The gripper of a classroom robot has one fixed jaw and one that a servo swings. Design the swinging one.

Origin on the servo's axis, z = 0 at the horn's lower face, x along the fingers when they are parallel:
- Horn arm along x, above this piece, with M2 screws at x = 8 and 17.
- The horn's centre screw, with a 5.5 mm head, is driven from below when this piece is already on the horn. Leave it free.
- The fixed jaw's rubber face lies at y = 29.5. With the jaws parallel, the gap should be 23 mm.
- This jaw carries a rubber pad of 26 × 18 × 1.5 mm, facing the fixed one.
- The servo's case begins at z = 9.8. It is 20 mm wide across x, and reaches 10 mm to +y and 30 mm to -y. Below it, a 15 mm collar round the axis reaches down to z = 6.5, and a cover, 13 mm wide and 22 mm to -y, down to z = 8. The ears, 18.5 mm wide, lie at z = 15 to 18 and reach 17.5 mm to +y and 37.5 mm to -y.
- The jaw opens by 70° toward -y and must not touch the case.
- Gripping force 2 N at the pad; at stall the servo gives 0.27 N·m.

Pupils' fingers come near the tip. Quantity: one a year.

The jaw needs a level strip under the horn and an upright face for the pad. I saw 46 mm of aluminium angle, 20 × 10 × 1.5, and use the narrow leg as the strip and the wide leg as the finger. The finger's face is at y = 5. With the pad on it, the gap is 29.5 - 6.5 = 23 mm.

The wide leg stands high enough to hit the servo's case as the jaw opens. I mill it away up to 23 mm from the axis, with a 3 mm corner. At 70° its inner end then passes the case by 1.2 mm. From there to the tip at 50 mm, 27 mm remain, just enough for the pad with 0.5 mm at each end.

At stall the servo presses with 0.27 / 0.0365 = 7.4 N at the pad's middle. That bends the strip at the outer screw hole with only about 6 MPa. The pad's middle stands 9.25 mm above the strip's, so the force also twists the strip: 7.4 × 9.25 = 68 N·mm, or about 10 MPa of shear. Both are small for aluminium angle, which yields above 100 MPa.

Two 2.2 mm holes take the horn's screws. The strip begins at x = 4, clear of the centre screw's head. The tip's two free corners are rounded to 2 mm for the pupils' fingers. The third, where the legs meet, would stay a square, sharp point, so I file the edge between the legs round to 1 mm, along the whole piece. More would run in under the pad, which begins 1 mm from that edge. The sawn edges are broken by 0.3 mm, which stays clear of the pad at the tip too.

The model, in OpenSCAD:

```openscad
/*
Moving jaw. The wide leg is cut away where the jaw swings under the servo.

Drawn as the angle lies on its wide leg: x is the brief's x, y points up from the strip's underside (brief's z = y - 1.5),
and z points away from the fixed jaw, from the finger's face (brief's y = 5 - z).
*/

$fn = 96;

WIDE = 20;
NARROW = 10;
WALL = 1.5;
CORNER_R = 3;  // where a leg is cut away
TIP_R = 2;  // at the jaws' tips
EDGE_R = 1;  // along the edge between the legs, up to the pad
CLEAR_M2 = 2.2;
HORN_HOLES = [8, 11, 14, 17];
JAW_BOLTS = [HORN_HOLES[0], HORN_HOLES[3]];
MOVING_JAW_SPAN = [4, 50];
MOVING_JAW_LEG = 23;
eps = 0.01;

// What a fillet takes off a corner at the origin, with the part towards +x and +y.
module corner_waste(r) {
    difference() {
        translate([-eps, -eps]) square(r + eps);
        translate([r, r]) circle(r);
    }
}

module rounded_rectangle(size, r) {
    offset(r = r) offset(delta = -r) square(size);
}

// A length of angle with its holes.
module drilled_angle(span, leg_holes) {
    difference() {
        translate([span[0], 0, 0])
            rotate([90, 0, 90])
                linear_extrude(span[1] - span[0])
                    difference() {
                        polygon([[0, 0], [WIDE, 0], [WIDE, WALL], [WALL, WALL], [WALL, NARROW], [0, NARROW]]);
                        corner_waste(EDGE_R);
                    }
        for (x = leg_holes)
            translate([x, -eps, NARROW / 2])
                rotate([-90, 0, 0])
                    cylinder(d = CLEAR_M2, h = WALL + 2 * eps);
    }
}

difference() {
    drilled_angle(MOVING_JAW_SPAN, JAW_BOLTS);

    // Wide leg, cut away up to MOVING_JAW_LEG
    translate([MOVING_JAW_LEG - MOVING_JAW_SPAN[1], WALL, -eps])
        linear_extrude(WALL + 2 * eps)
            rounded_rectangle([MOVING_JAW_SPAN[1], 2 * WIDE], CORNER_R);

    // Tip of the wide leg
    translate([MOVING_JAW_SPAN[1], WIDE, -eps])
        linear_extrude(WALL + 2 * eps)
            rotate(180) corner_waste(TIP_R);

    // Tip of the narrow leg
    translate([MOVING_JAW_SPAN[1], WALL + eps, NARROW])
        rotate([90, 0, 0])
            linear_extrude(WALL + 2 * eps)
                rotate(180) corner_waste(TIP_R);

    // Sawn edges: broken by 0.3, not drawn
}
```
